- This part closes on the goods: it is the lower half of a gripper's vacuum chamber, with four fingers. Heights are from the finger tips, on the centre line.
- Goods: upright sides, 25 to 75 mm across, 25 mm tall or more. Each finger must press with 1.6 N.
- Drive: up to 60 kPa of vacuum in the chamber; release pulses of 15 kPa.
- Above, it is bonded into a lip, 92.4 mm inside at height 51 and 91.2 mm at height 57; the skin there is 95 mm outside.
- A stiff skirt stands inside: 88.8 mm across at height 57, tapering slightly to a round rim at height 44. It must centre this part. Stiff ribs hang down to height 63.5.
- Room: 120 mm across, fingers spread.
- Aim: one million picks. 3,000 a year, from hand-cleared moulds.

Wall, floor and fingers are one silicone pressing, so no glued joint sits where the part bends.

The floor is the drive: a 3 mm membrane, sagging 6 mm. Over the 89 mm bore 60 kPa pulls it up with 373 N, and the wall folds inward below the skirt's rim. The bonding lip starts at height 51, clear of that fold.

The fingers are 33 mm long and stand 84 mm apart, which clears 75 mm goods. The floor's lowest point is at 27 mm, above a 25 mm piece. Each gripping face is hollow, with a 22 mm radius, and waisted to about 6 mm of thickness. The flanks narrow inward by 20° each, so that neighbours stay apart on small pieces. A 3 mm fillet spreads the bending at the roots.

The mould draws along the fingers. The waist is an undercut in that direction, so four like slides form the gripping faces. Force and life remain to be tested.

The part in CadQuery (millimetres):

```python
"""Finger cup. Lower half of the chamber: flared wall, membrane and fingers in one moulding. Origin: the middle between the tips."""

import math
import cadquery as cq

HEIGHT, FINGER_L = 77, 33
COLLAR_H = 1.5
TOP_Z = HEIGHT - COLLAR_H
TOP_D = 90
SEAM_D, SEAM_Z, SEAM_STEP, SEAM_EDGE_R = 95, 51, 0.2, 0.4
RIM_D, RIM_BAND, RIM_EDGE_R = 102, 2, 0.2
CAP_H = TOP_Z - SEAM_Z
LAP_D = 91.8
LAP_L = 6
WALL_SLOPE = (SEAM_D - TOP_D) / 2 / CAP_H
CUP_BORE = 89  # of the finger cup, which the skirt centres
MEMBRANE_D, MEMBRANE_T, MEMBRANE_SAG, MEMBRANE_FILLET = 92, 3, 6, 3  # spherical floor
FINGERS, TIPS_D, ROOTS_D, OPENING = 4, 101, 101.4, 84
FINGER_W, FINGER_EDGE_R = 25, 0.8
FLANK_ANGLE, GRIP_EDGE_R = 20, 1.5  # they leave 45 between neighbours, so that the tips reach the smallest piece before they meet
HOLLOW_R = 22  # across the gripping face; it leaves flanks 10 thick
WAIST_Z, WAIST_DEPTH, ROOT_SWEEP = 17, 2.5, 4
ROOT_FILLET = 3  # blends gripping face and flanks into the membrane, which folds there at every grip
TREADS, TREAD_Z, TREAD_PITCH = 8, 6, 3.5  # fine ribs on the back of the right finger
TREAD_R, TREAD_H, TREAD_ARC = 1, 0.5, 18
LEAD_IN = 0.3


def finger():
    """One finger on +x, with its root let into the membrane and its back not yet trimmed."""
    flank_x = math.sqrt(TIPS_D**2 - FINGER_W**2) / 2
    slant = math.tan(math.radians(FLANK_ANGLE))
    near, far, top = OPENING / 2 - HOLLOW_R / 2, RIM_D / 2 + ROOT_FILLET, FINGER_L + RIM_BAND / 2
    hollow_x = OPENING / 2 - HOLLOW_R
    sweep_z = FINGER_L - ROOT_SWEEP
    hollow = (
        cq.Workplane("XZ")
        .moveTo(OPENING / 2, 0)
        .threePointArc((OPENING / 2 + WAIST_DEPTH, WAIST_Z), (OPENING / 2 + WAIST_DEPTH / 2, sweep_z))
        .tangentArcPoint((OPENING / 2 - WAIST_DEPTH, top), relative=False)
        .lineTo(hollow_x, top)
        .lineTo(hollow_x, 0)
        .close()
        .revolve(360, (hollow_x, 0, 0), (hollow_x, 1, 0))
    )
    return (
        cq.Workplane("XY")
        .polyline([(x, side * (FINGER_W / 2 + (x - flank_x) * slant)) for x, side in ((near, -1), (far, -1), (far, 1), (near, 1))])
        .close()
        .extrude(top)
        .cut(hollow)
        .edges("not(<Z or >Z)")
        .filter(lambda edge: abs(edge.Center().y) > FINGER_W / 4 and edge.Center().x < flank_x - WAIST_DEPTH)
        .fillet(GRIP_EDGE_R)
        .faces(">Z")
        .wires()
        .toPending()
        .extrude(ROOT_FILLET)
    )


rim_r, lip_r, bore_r = RIM_D / 2, SEAM_D / 2 + SEAM_STEP, CUP_BORE / 2
pole, root_z, lip_z = FINGER_L - MEMBRANE_SAG, FINGER_L + RIM_BAND / 2, SEAM_Z + LAP_L
sphere = ((MEMBRANE_D / 2) ** 2 + MEMBRANE_SAG**2) / (2 * MEMBRANE_SAG)
floor_r = sphere - MEMBRANE_T
floor_z = pole + sphere - math.sqrt(floor_r**2 - bore_r**2)
floor_mid = (bore_r / 2, pole + sphere - math.sqrt(floor_r**2 - (bore_r / 2) ** 2))
between_fingers = 180 / FINGERS

# membrane and fingers
cup = cq.Workplane("XY").sphere(sphere).rotate((0, 0, 0), (0, 0, 1), between_fingers).translate((0, 0, pole + sphere))
one_finger = finger()
for k in range(FINGERS):
    cup = cup.union(one_finger.rotate((0, 0, 0), (0, 0, 1), k * 360 / FINGERS))
cup = cup.faces("%SPHERE").edges().filter(lambda edge: edge.Center().z < root_z).fillet(ROOT_FILLET)

backs = cq.Workplane(obj=cq.Solid.makeCone(TIPS_D / 2, ROOTS_D / 2, root_z)).rotate((0, 0, 0), (0, 0, 1), between_fingers)
cup = cup.intersect(backs)
back_edges = cup.faces("%CONE").edges().filter(lambda edge: edge.Center().z < pole)
cup = cup.edges("<Z").add(back_edges).fillet(FINGER_EDGE_R)

# wall
wall = (
    cq.Sketch()
    .polygon([
        (0, FINGER_L), (rim_r, FINGER_L), (rim_r, FINGER_L + RIM_BAND), (lip_r, SEAM_Z), (LAP_D / 2, SEAM_Z),
        (LAP_D / 2 - WALL_SLOPE * LAP_L, lip_z), (0, lip_z), (0, FINGER_L),
    ])
    .vertices(cq.selectors.NearestToPointSelector((rim_r, FINGER_L, 0)))
    .fillet(RIM_EDGE_R)
    .reset()
    .vertices(cq.selectors.NearestToPointSelector((lip_r, SEAM_Z, 0)))
    .fillet(SEAM_EDGE_R)
    .reset()
)
cup = cup.union(cq.Workplane("XZ").placeSketch(wall).revolve())

# chamber
chamber = (
    cq.Sketch()
    .segment((0, pole + MEMBRANE_T), (0, lip_z))
    .segment((0, lip_z), (bore_r + LEAD_IN, lip_z))
    .segment((bore_r + LEAD_IN, lip_z), (bore_r, lip_z - 2 * LEAD_IN))
    .segment((bore_r, lip_z - 2 * LEAD_IN), (bore_r, floor_z))
    .arc((bore_r, floor_z), floor_mid, (0, pole + MEMBRANE_T))
    .assemble()
    .vertices(cq.selectors.NearestToPointSelector((bore_r, floor_z, 0)))
    .fillet(MEMBRANE_FILLET)
    .reset()
)
cup = cup.cut(cq.Workplane("XZ").placeSketch(chamber).revolve())

# treads
heights = [TREAD_Z + k * TREAD_PITCH for k in range(TREADS)]
treads = (
    cq.Workplane("XZ")
    .pushPoints([((TIPS_D + (ROOTS_D - TIPS_D) * z / FINGER_L) / 2 + TREAD_H - TREAD_R, z) for z in heights])
    .circle(TREAD_R)
    .revolve(TREAD_ARC, (0, 0, 0), (0, 1, 0))
    .rotate((0, 0, 0), (0, 0, 1), -TREAD_ARC / 2)
)

result = cup.union(treads)
```
